Heights are from the top face of a jack's column; +y is the service side.

The part is the fixed nut that carries 445 kN from the lifting screw into the column. The screw is 2 in Acme, 4 threads an inch, right-hand, single start. At the bottom of its travel a 57.8 mm shoulder lands on the nut at +22. At the top, a stop reaching 31.5 mm from the axis meets the nut's underside at −62.

The column is a weldable steel tube, 114.3 mm outside, bored to 103 mm for 42 mm, then 101.6 mm. The nut stays in for good.

It also houses, pointing at the screw from +y at −24, a 13.8 mm friction pad, a 13.5 mm spring fitted at 16 mm, and an M16 x 12 set screw that adjusts it. All three go in through a 20 mm port in the column's wall. A grease fitting with a 6 mm shank, 6 mm long, goes in at +13. Outdoors; 2,000 a year.

Because the nut stays in the column for good, I weld it in, and that calls for S355 rather than bronze. It is turned from bar.

A 22 mm collar of the column's diameter sits on the tube, and a spigot of 102.6 mm by 38 mm centres it in the bore. The weld bevel is only 1.5 mm, so the shoulder keeps 1,397 mm². Alone it would see 319 MPa at 445 kN; S355 bar this thick yields at about 295 MPa, so the weld must take a small share.

The 84 mm length leaves about 12 full turns between the chamfered mouths, or roughly 78 MPa on the flanks. The thread lies some 31 mm inside the seam, away from its heat.

The pad's hole is 14 mm. From 40.4 mm off the axis outwards it opens to M16, which leaves 4 mm for adjustment. A 4 mm way leads grease from the fitting to the thread. The cost of welding is that a worn nut cannot be changed.

CAD program (CadQuery, mm):

```python
"""Nut. z = 0 is its underside, 62 mm below the column's top face."""

from math import radians, tan
import cadquery as cq

COLUMN_D = 114.3
COLUMN_TOP = 860
PITCH = 6.35
THREAD_ANGLE = 29
NUT_ROOT_W = 2.25
SCREW_D = 50.8
NUT_BORE = 44.5
NUT_ROOT_D = 51.4
STROKE = 295
NUT_L, SPIGOT_L, SPIGOT_PLAY, NUT_BODY_D, MOUTH_D = 84, 38, 0.4, 82, 52
COLUMN_BORE = 103
COLLAR_H, WELD_BEVEL = 22, 1.5
TAIL_L = 24
FITTING_D, FITTING_L, FITTING_DOWN, GREASE_WAY_D = 6, 6, 9, 4
DRAG_DOWN = 46
DRAG_BORE = 14
DRAG_PAD_T = 3
DRAG_FITTED = 16
DRAG_SCREW_D = 16
DRAG_ADJUST = 4
STOP_HEAD_D = 18
STOP_UP = 14
COLUMN_R = COLUMN_D / 2
NUT_TOP = COLUMN_TOP + COLLAR_H
SPIGOT_D = COLUMN_BORE - SPIGOT_PLAY
DRAG_SPRING_Y = SCREW_D / 2 + DRAG_PAD_T
DRAG_SCREW_Y = DRAG_SPRING_Y + DRAG_FITTED
SCREW_Z = NUT_TOP - NUT_L - STROKE - STOP_HEAD_D / 2 - STOP_UP
SCREW_GROOVE_Z = TAIL_L - PITCH
NUT_GROOVE_Z = (SCREW_Z + SCREW_GROOVE_Z + PITCH / 2 - NUT_TOP + NUT_L) % PITCH - 2 * PITCH


def acme_turn(root_d, crest_d, root_w):
    """One turn of the thread's groove, starting on +x at z = 0."""
    depth = (crest_d - root_d) / 2
    depth += 0.3 if depth > 0 else -0.3
    root, half = root_d / 2, root_w / 2
    wide = half + abs(depth) * tan(radians(THREAD_ANGLE / 2))
    helix = cq.Wire.makeHelix(PITCH, PITCH, root)
    return (
        cq.Workplane("XZ")
        .polyline([(root, -half), (root + depth, -wide), (root + depth, wide), (root, half)])
        .close()
        .sweep(cq.Workplane(obj=helix), isFrenet=True)
    )


def drilled(d, depth, origin):
    """A blind hole with the drill's point, from the origin towards -y."""
    return (
        cq.Workplane("XY", origin=origin)
        .polyline([(0, 0), (d / 2, 0), (d / 2, -depth), (0, -depth - 0.3 * d)])
        .close()
        .revolve(360, (0, 0), (0, 1))
    )


shoulder, mouth = NUT_L - COLLAR_H, (MOUTH_D - NUT_BORE) / 2
nut = (
    cq.Workplane("XZ")
    .polyline([
        (MOUTH_D / 2, 0), (NUT_BODY_D / 2 - 1, 0), (NUT_BODY_D / 2, 1),
        (NUT_BODY_D / 2, shoulder - SPIGOT_L - (SPIGOT_D - NUT_BODY_D) / 2),
        (SPIGOT_D / 2, shoulder - SPIGOT_L), (SPIGOT_D / 2, shoulder),
        (COLUMN_R - WELD_BEVEL, shoulder), (COLUMN_R, shoulder + WELD_BEVEL), (COLUMN_R, NUT_L - 1.5),
        (COLUMN_R - 1.5, NUT_L), (MOUTH_D / 2, NUT_L), (NUT_BORE / 2, NUT_L - mouth), (NUT_BORE / 2, mouth),
    ])
    .close()
    .revolve(360, (0, 0), (0, 1))
)

turn = acme_turn(NUT_ROOT_D, NUT_BORE, NUT_ROOT_W)
for k in range(int(NUT_L / PITCH) + 4):
    nut = nut.cut(turn.translate((0, 0, NUT_GROOVE_Z + k * PITCH)), clean=False)

fitting = (0, COLUMN_R, NUT_L - FITTING_DOWN)
nut = nut.cut(drilled(FITTING_D, FITTING_L + 2, fitting))
nut = nut.cut(cq.Workplane("XZ", origin=fitting).circle(GREASE_WAY_D / 2).extrude(COLUMN_R))

for d, start in ((DRAG_BORE, 0), (DRAG_SCREW_D, DRAG_SCREW_Y - DRAG_ADJUST)):
    nut = nut.cut(
        cq.Workplane("XZ", origin=(0, start, NUT_L - DRAG_DOWN)).circle(d / 2).extrude(-COLUMN_R)
    )

result = nut
```
